A lifting pin rises 70 mm out of a robot's deck. Design the body that hangs under the deck, guides the pin and carries the motor; 240 a year.

Datum: pin axis, deck underside z 0, y toward the robot's end.
- Deck: M5 countersunk screws from above at (±26, ±22).
- Pin: 27.95 across, foot at z -118.4 when down. A 6 mm peg, 18 above the foot, points to -y and ends 26.8 from the axis. It must stop the pin from turning and end its travel.
- Bought bush: 28 bore, 33.04 outside, 36 long. Its upper 9 mm stand out and locate the body in the deck.
- Motor plate: face at z -135, M5 screws at (±23.57, ±23.57).
- Two M8x1 inductive switches, range 1.5, sense the foot 3 mm inside each end of travel.

The pin pushes with up to 1,570 N, which pulls on the motor plate's screws. Dry, indoors.

Bush, pin and screw need one straight axis, so the body is a single piece: a 135 mm length of 63.5 x 57.15 mm aluminium bar, bored from both ends. The flat sides need no milling.

The bush is pressed into a 33 mm seat 27 mm deep, which leaves its top 9 mm as the pilot. Below, the bore is 30 mm, 1 mm clear of the pin all round, so the pin never rubs on the aluminium.

A slot 6.2 mm wide runs through the -y wall. Its end centres are 70 mm apart, so the same slot holds the peg against turning and ends the travel both ways.

The switches screw into the opposite wall at z -115.4 and -51.4, where the pin's foot passes.

Each end has four blind M5 threads, 14 mm deep. That is nearly three diameters, which suits aluminium that carries the push as a pull on its screws: 1,570 / 4 = 393 N each.

The part in OpenSCAD (millimetres):

```openscad
// Jack housing. Hangs from z = 0. The slot toward -y keeps the pin from turning and ends its travel.

$fn = 96;
eps = 0.01;

HEIGHT = 402;
PANEL_T = 3.04;
LIFT = 70;
FRAME_STANDOFF_L = 5;
FRAME_BACK = PANEL_T + FRAME_STANDOFF_L;  // from the robot's top face down to the deck's top
END_THREAD = 14;
DECK_T = 9.53;
DECK_Z = HEIGHT - FRAME_BACK - DECK_T;
JACK_SPAN = 63.5;
JACK_W = 57.15;
JACK_L = 135;
JACK_BORE = 30;
JACK_TOP_SCREWS = [for (x = [-26, 26], y = [-22, 22]) [x, y]];
GUIDE_SEAT_D = 33;
GUIDE_SEAT_L = 27;
JACK_SCREWS = [for (x = [-23.57, 23.57], y = [-23.57, 23.57]) [x, y]];
RAM_Z = 266;
PEG_UP = 18;
PEG_SLOT = 6.2;
PEG_Z = RAM_Z + PEG_UP - DECK_Z;
SENSOR_THREAD = 8;
SENSOR_ZS = [for (up = [3, LIFT - 3]) RAM_Z - DECK_Z + up];
SCREW = 5;
PITCH = 0.8;
TAP_DRILL = 4.2;
LEAD_IN = 0.5;

function drill_depth(thread) = ceil(thread + 3 * PITCH);

// Blind tapped holes, with the rest of the core hole and the drill's point.
module blind_taps(points, thread) {
    core = TAP_DRILL / 2;
    depth = drill_depth(thread);
    for (p = points)
        translate(p)
            rotate_extrude()
                polygon([
                    [0, eps], [SCREW / 2, eps], [SCREW / 2, -thread],
                    [core, -thread], [core, -depth], [0, -depth - 0.6 * core]
                ]);
}

module bores() {
    seat = GUIDE_SEAT_D / 2;
    bore = JACK_BORE / 2;
    rotate_extrude()
        polygon([
            [0, eps], [seat + LEAD_IN, eps], [seat + LEAD_IN, 0],
            [seat, -LEAD_IN], [seat, -GUIDE_SEAT_L],
            [bore, -GUIDE_SEAT_L], [bore, LEAD_IN - JACK_L],
            [bore + LEAD_IN, -JACK_L], [bore + LEAD_IN, -JACK_L - eps],
            [0, -JACK_L - eps]
        ]);
}

module peg_slot() {
    rotate([90, 0, 0])
        linear_extrude(JACK_W / 2 + eps)
            hull()
                for (z = [PEG_Z, PEG_Z + LIFT])
                    translate([0, z]) circle(d = PEG_SLOT);
}

difference() {
    translate([-JACK_SPAN / 2, -JACK_W / 2, -JACK_L])
        cube([JACK_SPAN, JACK_W, JACK_L]);
    bores();
    peg_slot();
    for (z = SENSOR_ZS)
        translate([0, 0, z])
            rotate([-90, 0, 0])
                cylinder(d = SENSOR_THREAD, h = JACK_W / 2 + eps);
    blind_taps(JACK_TOP_SCREWS, END_THREAD);
    translate([0, 0, -JACK_L])
        rotate([180, 0, 0])
            blind_taps(JACK_SCREWS, END_THREAD);
}
```
